Each arm of a toy robot swings on a bar, and this gear turns the bar. Datum: the point where the bar's vertical pivot axis meets the horizontal shoulder shaft. Measure downward from it.

On the shaft sits a straight bevel pinion with 12 teeth of module 0.6, its teeth starting at 66% of the cone distance. It turns 90°, and the bar should follow by about 77°.

The bar comes up from below through a fixed bearing post, 5.6 mm in diameter, that ends at 5.70. The bar's own shoulder ends at 5.65. Above the shoulder stands a key, 3.0 in diameter and 2.3 over two flats, as far as 2.4 from the datum, with a plastic stub on its tip, 2.2 in diameter and 1.3 long. Nothing else stops the bar from dropping out.

The worst torque is 23 N mm on the bar. The gear must not go on out of time. Two a toy, 400,000 a year.

The gear has two jobs: to turn the bar and to hang it from the bearing post.

Going from 90° to 77° against 12 teeth needs 14. An even number also suits the key: turned half round on its two flats, the gear presents its teeth in the same place, so either way is right and no other way fits.

The back is flat and lies at 5.65, on the bar's shoulder. That leaves 0.05 to the bearing post. The gear is about 9 mm across and overlaps the 5.6 post all round, so it carries the bar without a washer. It is 3.3 thick, the length of the key, and the stub on the key's tip is heat-staked over it.

The hole is 0.06 larger than the key each way, enough to drop on by hand. Acetal slides well on the post. All teeth lie in one half of the mould, with the gate on the back, outside the post's 5.6 circle: inside it, a gate mark that stands proud would take up the 0.05 and rub.

The model, in build123d:

```python
"""Bar bevel. The origin is the datum, and z runs downward in the toy."""

from math import acos, atan, cos, degrees, pi, radians, sin, tan
from build123d import *

DRAFT = 1.0
SHOULDER = (-128, 35)
BEVEL_M, SHOULDER_TEETH, BAR_TEETH, BEVEL_TOE = 0.6, 12, 14, 0.66  # the teeth begin at this share of the cone
BEARING_TOP = 29.3
END_PLAY = 0.05
BEVEL_BACK = SHOULDER[1] - BEARING_TOP - END_PLAY
BAR_KEY_D = 3
BAR_KEY_FLATS = 2.3
BACKLASH = 0.09


def spot(axis, u, v, h):
    """The point at (u, v) of a sketch across an axis, h along it. Sketches across x are (y, z), across y (x, z), across z (x, y)."""
    return Vector({"x": (h, u, v), "y": (u, h, v), "z": (u, v, h)}[axis])


def rect(u0, u1, v0, v1, r=0):
    return [(u0, v0, r), (u1, v0, r), (u1, v1, r), (u0, v1, r)]


def polar(centre, r, angle):
    return centre[0] + r * cos(radians(angle)), centre[1] + r * sin(radians(angle))


def inset(corners, d):
    """The outline moved inward by d. A corner is (u, v) or (u, v, radius)."""
    pts = [Vector(*p[:2]) for p in corners]
    way = 1 if sum(a.cross(b).Z for a, b in zip(pts, pts[1:] + pts[:1])) > 0 else -1
    out = []
    for k, p in enumerate(pts):
        a, b = (p - pts[k - 1]).normalized(), (pts[(k + 1) % len(pts)] - p).normalized()
        q = p + Vector(-a.Y - b.Y, a.X + b.X) * (way * d / (1 + a.dot(b)))
        r = corners[k][2] if len(corners[k]) > 2 else 0
        out.append((q.X, q.Y, r and max(r - d * way * (1 if a.cross(b).Z > 0 else -1), 0.2)))
    return out


def outline(points, radii):
    """A closed wire through the points, its corners rounded."""
    ends = []
    for k, (p, r) in enumerate(zip(points, radii)):
        a, b = (points[k - 1] - p).normalized(), (points[(k + 1) % len(points)] - p).normalized()
        half = acos(max(a.dot(b), -1)) / 2
        ends.append((p + a * (r / tan(half)), p + (a + b).normalized() * (r / sin(half) - r), p + b * (r / tan(half))) if r else (p, None, p))
    edges = []
    for (start, mid, end), after in zip(ends, ends[1:] + ends[:1]):
        if mid is not None:
            edges.append(Edge.make_three_point_arc(start, mid, end))
        edges.append(Edge.make_line(end, after[0]))
    return Wire(edges)


def sketch(axis, corners, h):
    return outline([spot(axis, *p[:2], h) for p in corners], [p[2] if len(p) > 2 else 0 for p in corners])


def prism(axis, corners, a, b, draft=DRAFT):
    """The outline extruded from a to b; the draft narrows it toward b."""
    if not draft:
        return Solid.extrude(Face(sketch(axis, corners, a)), spot(axis, 0, 0, b - a))
    return Solid.make_loft([sketch(axis, corners, a), sketch(axis, inset(corners, abs(b - a) * tan(radians(draft))), b)], ruled=True)


def post(axis, at, d, a, b, draft=0.6):
    """A round boss, peg or hole of diameter d at a; the draft narrows it toward b."""
    plane, length = Plane(spot(axis, *at, a), z_dir=spot(axis, 0, 0, b - a)), abs(b - a)
    if not draft:
        return Solid.make_cylinder(d / 2, length, plane)
    return Solid.make_cone(d / 2, d / 2 - length * tan(radians(draft)), length, plane)


def bore(axis, at, d, a, b):
    return post(axis, at, d, a, b, 0)


def two_flats(d, across, a, b):
    """A round key or its hole along z, with two opposite flats."""
    return bore("z", (0, 0), d, a, b) & prism("z", rect(-d, d, -across / 2, across / 2), a, b, 0)


def cut(*shapes):
    add(list(shapes), mode=Mode.SUBTRACT)


def flank(module, teeth, shift):
    """(radius, half angle) along one flank of an involute tooth, from root to tip."""
    pitch = module * teeth / 2
    base, root, tip = pitch * cos(radians(20)), pitch + module * (shift - 1.25), pitch + module * (shift + 0.95)
    middle = (pi / 2 + 2 * shift * tan(radians(20)) - BACKLASH / 2 / module) / teeth + tan(radians(20)) - radians(20)
    start = max(root, base)
    radii = [root] * (root < base - 0.05) + [start, (start + tip) / 2, tip]
    return [(r, degrees(middle - tan(a) + a)) for r in radii for a in [acos(min(base / r, 1))]]


def toothed(side, teeth):
    """The outline of a gear, its first tooth on +x."""
    rows = [[Vector(*polar((0, 0), r, 360 / teeth * k + s * a)) for r, a in side[::-s]] for k in range(teeth) for s in (-1, 1)]
    edges = []
    for k, row in enumerate(rows):
        curve, foot = (row[:3], row[2:]) if k % 2 else (row[-3:], row[:-2])
        parts = [Edge.make_three_point_arc(*curve), *([Edge.make_line(*foot)] if len(foot) > 1 else [])]
        edges += [*parts[::1 if k % 2 else -1], Edge.make_line(row[-1], rows[(k + 1) % len(rows)][0])]
    return Wire(edges)


def bevel(teeth, mate, back):
    """A straight bevel gear, its cone's apex on the origin and its back at z = back."""
    r, h = BEVEL_M * teeth / 2, BEVEL_M * mate / 2
    cone = atan(r / h)
    side = []
    for virtual, angle in flank(BEVEL_M, teeth / cos(cone), -0.06):
        over = virtual - r / cos(cone)
        side.append(((r + over * cos(cone)) * h / (h - over * sin(cone)), angle / cos(cone)))
    shape, tip = toothed(side, teeth), r + 0.9 * BEVEL_M * cos(cone)
    teeth_body = Solid.make_loft([shape.scale(z / h, about=(0, 0, 0)).moved(Pos(0, 0, z)) for z in (BEVEL_TOE * h, back)], ruled=True)
    return teeth_body & bore("z", (0, 0), 2 * tip, 0, back + 1)


with BuildPart() as gear:
    add(bevel(BAR_TEETH, SHOULDER_TEETH, BEVEL_BACK))
    cut(two_flats(BAR_KEY_D + 0.06, BAR_KEY_FLATS + 0.06, 2, 7))

result = gear.part
```
